Design the latch that keeps a breaker's left extension rail on its carriage until someone lifts a knob.

All sizes are from its pivot, an 8 mm pin pressed into the latch. The latch moves in a slot 3.4 wide between rail and cradle side. The carriage's top edge lies 7.5 below the pivot and has a notch from 65.75 to 78.25 ahead, 4.1 to 4.8 deep, flanks to suit. The knob's 3 mm pin points forward, 11.5 above and 7.2 outboard of the latch's inner face; the rail's grip ends 97 ahead. The knob can rise 6. A spring pulls up with 8 to 13 N, 40 behind.

A fixed 8 mm stop, its underside 22.8 above, must block lifting while its centre is 85 to 45 ahead, and allow it at 33. A pin head of 14 sits 30 ahead, 14.5 above. Pull on the rail: 400 N. 2,000 a year.

It is a one-piece lever in 3 mm S355, which leaves 0.2 on each side in its slot. Laser cutting gives the outline, and one bend makes the knob's tab; zinc plating follows. The hole for the knob's pin reaches 0.3 into the bend, so it is drilled after bending, as it would be drawn oval if cut in the flat.

- The tooth fills the notch but for a little play. Its flanks lean 7° and 10°, close to square to the line from the pivot, so a pull on the rail doesn't lift it. 400 N on about 13 mm² is 31 MPa.
- A lift of 3.4° raises the tooth's front edge 4.6, enough to clear it.
- The high back reaches 22.5 up, 0.3 under the stop, and ends 39.5 ahead. The stop therefore covers it up to 45 and has left it at 33.
- Behind that, the latch drops to 5 above the pivot and passes 2.5 under the pin head.
- The tail takes the spring in a 1.5 hole. At the knob, 13 x 40 / 100 = 5 N.

The model, in build123d:

```python
"""Left rail latch, drawn where it lies in the cradle: x = 0 is the cradle's middle, and the pivot lies at y = 100, z = 107.5.
Ahead is -y, up is +z and outboard is -x."""

import math
from build123d import *

def polar(centre, r, angle):
    return (centre[0] + r * math.cos(math.radians(angle)), centre[1] + r * math.sin(math.radians(angle)))


def heading(a, b):
    return math.degrees(math.atan2(b[1] - a[1], b[0] - a[0]))


ORIGIN = (0, 0)
SIDES = (-1, 1)
SHEET = 3  # steel plates, and their inner bend radius
CARRY_PINS, CARRY_HEAD_D = [(70, 122), (160, 122)], 14
CARRIAGE_X, CARRIAGE_Z = 152.8, (38, 100)
KNOB_X = 160
KNOB_Z = 119
LATCH_PIVOT, LATCH_X, LATCH_T = (100, 107.5), CARRIAGE_X, SHEET
LATCH_HOOK, LATCH_DEPTH, LATCH_RAKE = (22, 34), (4.3, 3.6), (7, 10)  # the tooth's two flanks stand square to the pivot, so no load lifts it
LATCH_BACK = (60.5, 130)
LATCH_TAIL = (140, 106)
X, Y, Z = Plane.YZ, Plane.XZ, Plane.XY  # sketches on them are in (y, z), (x, z) and (x, y)


def outline(*corners):
    """A polygon; a third number rounds that corner."""
    points = [c[:2] for c in corners]
    if sum(a[0] * b[1] - a[1] * b[0] for a, b in zip(points, points[1:] + points[:1])) < 0:
        points.reverse()
    with BuildSketch() as sketch:
        Polygon(*points, align=None)
        for u, v, r in (c for c in corners if len(c) > 2 and c[2]):
            fillet(sketch.vertices().sort_by_distance((u, v, 0))[0], r)
    return sketch.sketch


def discs(d, *centres):
    with BuildSketch() as sketch:
        with Locations(*(centres or [ORIGIN])):
            Circle(d / 2)
    return sketch.sketch


def arm(*eyes):
    """Rounds (point, radius), each joined to the next by their tangents: a lever, link or slot."""
    with BuildSketch() as sketch:
        for (a, ra), (b, rb) in zip(eyes, eyes[1:]):
            way, off = heading(a, b), math.degrees(math.acos((ra - rb) / math.dist(a, b)))
            with BuildLine():
                ThreePointArc(polar(a, ra, way + off), polar(a, ra, way + 180), polar(a, ra, way - off))
                Line(polar(a, ra, way - off), polar(b, rb, way - off))
                ThreePointArc(polar(b, rb, way - off), polar(b, rb, way), polar(b, rb, way + off))
                Line(polar(b, rb, way + off), polar(a, ra, way + off))
            make_face()
    return sketch.sketch


def bent(t, r, *path):
    """The section of a strip t thick along its middle line, bent at the inner radius r."""
    ways = [heading(a, b) for a, b in zip(path, path[1:])]
    left, right = [], []
    for point, before, after in zip(path, ways[:1] + ways, ways + ways[-1:]):
        turn = (after - before + 180) % 360 - 180
        reach = t / 2 / math.cos(math.radians(turn / 2))
        left.append((*polar(point, reach, before + turn / 2 + 90), turn and (r if turn > 0 else r + t)))
        right.append((*polar(point, reach, before + turn / 2 - 90), turn and (r + t if turn > 0 else r)))
    return outline(*right, *left[::-1])


def pad(plane, start, end, *sketches, draft=0, edge=0, mode=Mode.ADD):
    """Extrudes sketches from one coordinate to another; with draft they narrow toward the end, and edge rounds the rim there."""
    if plane is Y:
        start, end = -start, -end
    faces = [f if f.normal_at().Z > 0 else -f for sketch in sketches for f in sketch.faces()]
    with BuildPart(mode=Mode.PRIVATE):
        solids = [extrude(f, abs(end - start), taper=draft, mode=Mode.PRIVATE).solid() for f in faces]
    if edge:
        solids = [s.fillet(edge, s.faces().sort_by(Axis.Z)[-1].edges()) for s in solids]
    add([plane.offset(start) * (s if end > start else s.mirror(Plane.XY)) for s in solids], mode=mode)


def cut(plane, start, end, *sketches, draft=0, edge=0):
    pad(plane, start, end, *sketches, draft=draft, edge=edge, mode=Mode.SUBTRACT)


def latch_tooth(play=0):
    (front, back), top = LATCH_HOOK, CARRIAGE_Z[1]
    tips = [(y + s * play + (depth + 2 * play) * math.tan(math.radians(rake)), top - depth - 2 * play)
            for y, s, depth, rake in zip(LATCH_HOOK, SIDES, LATCH_DEPTH, LATCH_RAKE)]
    return outline((front - play, top), *tips, (back + play, top))


def make_right_rail_latch():
    """A spring holds its tooth in the carriage's notch; the knob lifts it out. It passes under the front carry pin's head."""
    x, low, tab = LATCH_X + LATCH_T / 2, CARRIAGE_Z[1], (KNOB_Z - 9, KNOB_Z + 5)
    front, waist = 4 + 2 * LATCH_T + 1, CARRY_PINS[0][1] - CARRY_HEAD_D / 2 - 2.5
    with BuildPart() as part:
        pad(Z, *tab, bent(LATCH_T, LATCH_T, (x, front + 1), (x, 4 + LATCH_T / 2), (KNOB_X + 7, 4 + LATCH_T / 2)))
        pad(X, LATCH_X, LATCH_X + LATCH_T, latch_tooth(), arm((LATCH_PIVOT, 7.2), (LATCH_TAIL, 2.5)),
            outline((front, low + 6, 2), (LATCH_HOOK[0] - 4, low), (LATCH_PIVOT[0] - 20, low), (LATCH_PIVOT[0], low + 1), (LATCH_PIVOT[0], waist), (LATCH_BACK[0], waist, 3),
                    (*LATCH_BACK, 1), (front, LATCH_BACK[1], 1)))
        cut(X, LATCH_X, LATCH_X + LATCH_T, discs(8, LATCH_PIVOT), discs(1.5, LATCH_TAIL))
        cut(Y, 4, 4 + 2 * LATCH_T, discs(3, (KNOB_X, KNOB_Z)))
    return part.part


piece = make_right_rail_latch()

with BuildPart() as part:
    mirror(piece, Plane.YZ)

result = part.part
```
